A test machine's deck rises and falls 70 mm on ball bushings, and this part is one of the two outer guides, 100 mm either side of the centre. It runs in a 20 mm linear ball bushing, 80 mm long. Its ends join the plate under the deck and a tie bar below; their facing sides are 177 mm apart. Each has a seat 20.2 mm across and 2 mm deep, with a 9 mm hole for an M8 screw and 10 mm of plate behind it. With 5 kg at the deck's front edge, 250 mm out, each guide takes about 6.3 N m of bending. A handwheel forced at the upper stop may pull it with 750 N. The lab is dry. Yearly need: 120.

Balls run straight on the surface, so it must be hard, ground and round. I buy that as 20 mm hardened and chromed shafting, and leave the running surface alone. The only work is on the lathe: cut to length, face and tap.

The length is 181 mm: 177 between the plates and 2 mm in each seat. The seats are 0.2 mm wider than the posts and place them only roughly, so posts and bushings are lined up before the last screws are tightened. The clamped ends then hold by friction, and the screws only have to pull. Both ends get M8 threads, 20 mm deep, in the softer core; a 25 mm screw engages about 15 mm.

Bending gives 6,300 / 785 = 8 MPa, and the 750 N pull about 3 MPa over the section round the thread. Stiffness and the bushing size decide the diameter, not strength. Chamfers of 0.5 mm protect the bushing's balls and seals when the post is pushed in.

The part in build123d (millimetres):

```python
"""Guide post."""

from build123d import *

LEAD_IN = 0.5
PITCH = {3: 0.5, 4: 0.7, 5: 0.8, 6: 1.0, 8: 1.25, 10: 1.5}  # ISO 261
CORE = {3: 2.5, 4: 3.3, 5: 4.2, 6: 5.0, 8: 6.8, 10: 8.5}
FOOT_H = 20
CAB_H = 235
CAB_TOP = FOOT_H + CAB_H
COVER_T = 8
COVER_TOP = CAB_TOP + COVER_T
DECK_T = 8
DECK_TOP = 384
TABLE_T = 12
TABLE_Z = DECK_TOP - DECK_T - TABLE_T
POST_D = 20
RAM_D = 25
BUSHINGS = {POST_D: (32, 80, 42, 54, 43), RAM_D: (40, 59, 50, 62, 51)}  # LMK20L, LMK25: body, length, square, flange, bolt circle
BUSHING_FLANGE = 8
LIFT_UP = 4
SEAT = 2
END_THREAD = 20
TIE_TOP = COVER_TOP + BUSHING_FLANGE - BUSHINGS[POST_D][1] - LIFT_UP
POST_L = TABLE_Z - TIE_TOP + 2 * SEAT
STAND = (Align.CENTER, Align.CENTER, Align.MIN)
HANG = (Align.CENTER, Align.CENTER, Align.MAX)
UP = (0, 0, 1)
DOWN = (0, 0, -1)


def at(x=0, y=0, z=0, way=UP):
    """A place whose z axis points that way."""
    return Location(Plane((x, y, z), x_dir=(0, way[0], 0) if way[0] else (1, 0, 0), z_dir=way))


def bore(d, depth, lead_in=0):
    Cylinder(d / 2, depth, align=HANG, mode=Mode.SUBTRACT)
    if lead_in:
        Cone(d / 2, d / 2 + lead_in, lead_in, align=HANG, mode=Mode.SUBTRACT)


def tapped(d, depth):
    """A blind thread; the tap drill goes three pitches further."""
    bore(d, depth)
    bore(CORE[d], depth + 3 * PITCH[d])


def round_bar(part, d, length, edge=LEAD_IN):
    Cylinder(d / 2, length, align=STAND)
    chamfer(part.edges().filter_by(GeomType.CIRCLE), edge)


with BuildPart() as part:
    round_bar(part, POST_D, POST_L)
    with Locations(at(z=POST_L), at(way=DOWN)):
        tapped(8, END_THREAD)

result = part.part
```
